Inside a 4 A panel ammeter, one conductor carries the load current between two brass terminals and creates the voltage that drives the movement: 60 mV at 4 A. The terminals are 24 mm apart, with solder slots 2.1 mm wide and 2.2 mm deep that run at right angles to the line joining them; each terminal's body reaches 4 mm to either side of that line. The space is a round chamber of 23 mm radius, centred 4 mm below the line, where a lug 8 mm wide comes down to 15 mm above the line. Surges reach 40 A for 5 s and must not melt soft solder, starting from 40 °C. Make 30,000 a year.

At 4 A, 60 mV means 15 milliohms. A 2 mm wire fits the slots and has enough mass for the surge: 40² x 0.015 x 5 = 120 J warm its 2.9 g by about 100 K, which is safe for solder.

With a resistivity of 0.43 µΩ·m the free length comes to 110 mm. I fold it in three half-turns of 4 mm centreline radius, which step exactly from one terminal to the other. The loops reach 16 mm above the terminal line and 23 mm below it, and pass either side of the lug. One wire-bending program makes the piece, with no joints except at its ends.

The material is nickel silver, which solders well and drifts far less with heat than copper. The grade matters: ordinary nickel silver is near 0.30 µΩ·m and would give only 42 mV, which misses the target. The wire must be bought to 0.43, or the driven circuit adapted.

The part in FreeCAD (millimetres):

```python
"""Shunt."""

from math import pi, sqrt

import FreeCAD as App
import Part
from FreeCAD import Vector

STUD_X = 12
STUD_AF = 7
AMPS, DROP, SHUNT_D, RESISTIVITY = 4, 0.06, 2, 0.43e-3
SHUNT_L = DROP / AMPS * pi * SHUNT_D**2 / 4 / RESISTIVITY  # free length between the studs
SHUNT_BEND, SHUNT_LEG = STUD_X / 3, 11
SHUNT_LOOP = (SHUNT_L - 3 * pi * SHUNT_BEND) / 2 - SHUNT_LEG + STUD_AF / sqrt(3)

p1 = Vector(-STUD_X, 0, 0)
p2 = Vector(-STUD_X, SHUNT_LEG, 0)
p3 = Vector(-SHUNT_BEND, SHUNT_LEG, 0)
p4 = Vector(-SHUNT_BEND, SHUNT_LEG - SHUNT_LOOP, 0)
p5 = Vector(SHUNT_BEND, SHUNT_LEG - SHUNT_LOOP, 0)
p6 = Vector(SHUNT_BEND, SHUNT_LEG, 0)
p7 = Vector(STUD_X, SHUNT_LEG, 0)
p8 = Vector(STUD_X, 0, 0)

run = Part.Wire(
    [
        Part.LineSegment(p1, p2).toShape(),
        Part.Arc(p2, Vector(-2 * SHUNT_BEND, SHUNT_LEG + SHUNT_BEND, 0), p3).toShape(),
        Part.LineSegment(p3, p4).toShape(),
        Part.Arc(p4, Vector(0, SHUNT_LEG - SHUNT_LOOP - SHUNT_BEND, 0), p5).toShape(),
        Part.LineSegment(p5, p6).toShape(),
        Part.Arc(p6, Vector(2 * SHUNT_BEND, SHUNT_LEG + SHUNT_BEND, 0), p7).toShape(),
        Part.LineSegment(p7, p8).toShape(),
    ]
)

profile = Part.Wire(Part.makeCircle(SHUNT_D / 2, p1, Vector(0, 1, 0)))
shunt = run.makePipeShell([profile], True, False)

result = shunt
Part.show(result)
```
